A drag chain, 22 mm wide and 15 mm high, lies and rolls along the front of a gantry's beam and needs something to lie in; 400 a year. Lengths are from the beam's right end, depths from its front face. The beam is 376 mm long and has a level slot for M4 nuts. The chain's middle runs 16.5 mm out, and its fixed end needs two M3 screws at 372 mm, 8 mm apart in depth. A second chain comes up from below, past the beam's left end, and hangs on two M3 screws at 388.5 and 396.5 mm, 21 mm out. Four motor leads, already fitted with a plug too big for an 8 mm hole, pass down between the chains at 392.5 mm, 9 mm out, through an 8 mm grommet. Only the chains' weight, a few newtons, rests on it.

The load is tiny and the length large, so a folded channel in 1.5 mm DC01 steel, laser cut and zinc plated, is enough. It is 401 mm long, which carries it 25 mm past the beam to reach the second chain.

Inside, the channel is 28 mm wide. The chain leaves 4 mm on the beam's side, room for the 3.1 mm heads of the three M4 screws into the slot, and 2 mm on the other. The back wall is 18.5 mm high. The front lip is only 7 mm, enough to guide the chain while leaving it easy to lift out.

The grommet's hole is slotted, 3 mm wide, to the tray's end, so the leads are laid in sideways with their plug on. The grommet must be slit to go round them, as the plug won't pass its 5 mm bore either. Two more holes at the right end are spare. Outer corners are rounded to 1.5 mm for hands and leads.

CAD program (build123d, mm):

```python
"""Upper tray."""

from build123d import *

LONG_STROKE = 250  # of the Y module by itself
OVERRUN = 5  # at each end of a stroke
EDGE = 0.5  # margin in height for picking the corners to round
M4 = (4, 0.7)
M4_HOLE = 4.5
MOTOR_PLATE_T = 8
DRIVE_BAY = 52  # from the support's inner face to the motor's flange
CARRIAGE_L = 60
CARRIAGE_W = 40
FLANGE_T = 8
SHEET_T, BEND_R = 1.5, 1.5  # the trays
CORNER_R = 1.5  # on the corners of the blanks
TRAY_W, TRAY_BACK, TRAY_LIP, TRAY_SCREW = 31, 18.5, 7, 9.5  # the screws stand TRAY_SCREW above its underside
UPPER_TRAY_L, UPPER_TRAY_SCREWS = 401, (40, 188, 336)  # from its right end
SHEET_HOLE = 4
SPARE_HOLES = (5, 13)
DROP_HOLE, DROP_OFF = 8, 9  # the leads pass through the upper tray's floor, DROP_OFF from the beam
DROP_SLOT = 3  # from that hole to the tray's end, so that the leads are laid in with their plug on
FITTING_SCREWS = 16
FITTING_PITCH = 8
CHAIN_OFF = 16.5  # a chain's middle from the profile that carries its tray
UPPER_FIXED_X = -168
LOWER_MOVING_OFF = 37
NUT_END = CARRIAGE_L + FLANGE_T + M4[0]  # carriage, flange and screw heads
SPAN = LONG_STROKE + NUT_END + 2 * OVERRUN + DRIVE_BAY - MOTOR_PLATE_T - CARRIAGE_W  # between the X screws
BEAM_END = (SPAN + CARRIAGE_W) / 2
LOWER_CHAIN_X = -BEAM_END - CHAIN_OFF
SIDES = (-1, 1)
FITTING_ACROSS = [s * FITTING_PITCH / 2 for s in SIDES]


def facing(direction, *points):
    """Places on a face that looks in that direction."""
    return [Location(Plane(point, z_dir=direction)) for point in points]


UPPER_TRAY_HOLES = (
    [(UPPER_FIXED_X - FITTING_SCREWS - BEAM_END, a - CHAIN_OFF, SHEET_HOLE) for a in FITTING_ACROSS]
    + [(LOWER_CHAIN_X + a - BEAM_END, FITTING_SCREWS - LOWER_MOVING_OFF, SHEET_HOLE) for a in FITTING_ACROSS]
    + [(-x, FITTING_SCREWS - LOWER_MOVING_OFF, SHEET_HOLE) for x in SPARE_HOLES]
)
DROP_AT = (LOWER_CHAIN_X - BEAM_END, -DROP_OFF)


def tray(length, screws, holes):
    with BuildPart() as channel:
        with BuildSketch(Plane.YZ) as section:
            Rectangle(TRAY_W, TRAY_BACK, align=(Align.MAX, Align.MIN))
            fillet(section.vertices().group_by(Axis.Y)[0], BEND_R + SHEET_T)
            with Locations((-SHEET_T, SHEET_T)):
                RectangleRounded(TRAY_W - 2 * SHEET_T, 2 * TRAY_BACK, BEND_R, align=(Align.MAX, Align.MIN), mode=Mode.SUBTRACT)
            with Locations((-TRAY_W, TRAY_LIP)):
                Rectangle(TRAY_W, TRAY_BACK, align=(Align.CENTER, Align.MIN), mode=Mode.SUBTRACT)
        extrude(amount=-length)
        fillet(channel.edges().filter_by(Axis.Y).filter_by_position(Axis.Z, TRAY_LIP - EDGE, TRAY_BACK + EDGE), CORNER_R)
        with Locations(*facing((0, 1, 0), *[(-x, 0, TRAY_SCREW) for x in screws])):
            Hole(M4_HOLE / 2, SHEET_T)
        for x, y, d in holes:
            with Locations((x, y, SHEET_T)):
                Hole(d / 2, SHEET_T)
    return channel.part


with BuildPart() as channel:
    add(tray(UPPER_TRAY_L, UPPER_TRAY_SCREWS, UPPER_TRAY_HOLES))
    with BuildSketch():
        with Locations(DROP_AT):
            Circle(DROP_HOLE / 2)
            Rectangle(TRAY_W, DROP_SLOT, align=(Align.MAX, Align.CENTER))
    extrude(amount=SHEET_T, mode=Mode.SUBTRACT)

result = channel.part
```
